An operator starts, halts and sets up a driverless vehicle at a sloping control panel; this is its left part. It must hold a touch panel with a frame of 214 x 158 mm and a cut-out of 197 x 141 mm, an emergency stop with a 70 mm collar, two 22 mm push buttons that go through a legend plate of 50 x 144 mm, which has an M3 screw in each corner, 6 mm in from both edges, and a dome antenna with an M16 stem. From the slope's centre line and lower edge, the recess ends 502 mm to the left and 243 mm up, and the next panel begins 115 mm to the left. Behind is an opening from 117 to 472 mm across and 48 to 196 mm up. M5 threads lie at 123 and 476 mm across, 40 and 204 mm up; the upper outer one may be 1 mm out of place. 50 a year.

The touch panel takes the middle of the opening, since it needs most room. The emergency stop goes to the outer edge, 17 mm clear of the touch panel's frame, where a hand finds it from the vehicle's corner. The antenna sits 86 mm above it. Start and halt stand one over the other on the inner side, 67 mm apart, so that neither is pressed by mistake.

The plate is 383 x 186 mm of 3 mm aluminium, laser-cut and powder-coated; at 50 a year every opening comes from the same cut. Buttons take the standard 22.3 mm hole. Four M3 threads hold the legend plate, with six turns in the 3 mm.

Three fixing holes are 5.5 mm and locate the panel. The fourth is 7 mm, to meet the thread that may be out of place.

CAD program (OpenSCAD, mm):

```openscad
// Left panel.

$fn = 96;

SHELL_HOLE = 7;
PANEL_T = 3;
PANEL_X = 499;
PANEL_SEAM_X = 116;
PANEL_S = [29, 215];
PANEL_R = 3;
PANEL_SCREWS = [[-123, 40], [-123, 204], [-476, 40]];
PANEL_CORNER = [-476, 204];
HMI = [-289, 120];
HMI_CUTOUT = [197, 141];
STOP = [-448, 79];
ANTENNA = [-448, 165];
ANTENNA_HOLE = 16.5;
START = [-141, 155];
HALT = [-141, 88];
BUTTON_HOLE = 22.3;
LEFT_LEGEND = [-167, -117];
LEGEND_S = [49, 193];
LEGEND_INSET = 6;
LEGEND_HOLE = 3;
FREE_5 = 5.5;  // M5 clearance hole

eps = 0.01;

function grid(us, vs) = [for (u = us, v = vs) [u, v]];

function inset(range, d) = [range[0] + d, range[1] - d];

module holes(d, points) {
    for (p = points)
        translate([p[0], p[1], -eps])
            cylinder(d = d, h = PANEL_T + 2 * eps);
}

// Plate with its two outer corners rounded and a square seam edge
module panel_plate() {
    linear_extrude(PANEL_T)
        hull() {
            for (s = inset(PANEL_S, PANEL_R))
                translate([-PANEL_X + PANEL_R, s])
                    circle(r = PANEL_R);
            translate([-PANEL_SEAM_X - PANEL_R, PANEL_S[0]])
                square([PANEL_R, PANEL_S[1] - PANEL_S[0]]);
        }
}

difference() {
    panel_plate();

    holes(FREE_5, PANEL_SCREWS);
    holes(SHELL_HOLE, [PANEL_CORNER]);
    holes(BUTTON_HOLE, [STOP, START, HALT]);
    holes(ANTENNA_HOLE, [ANTENNA]);

    translate([HMI[0], HMI[1], PANEL_T / 2])
        cube([HMI_CUTOUT[0], HMI_CUTOUT[1], PANEL_T + 2 * eps], center = true);

    holes(LEGEND_HOLE, grid(inset(LEFT_LEGEND, LEGEND_INSET), inset(LEGEND_S, LEGEND_INSET)));
}
```
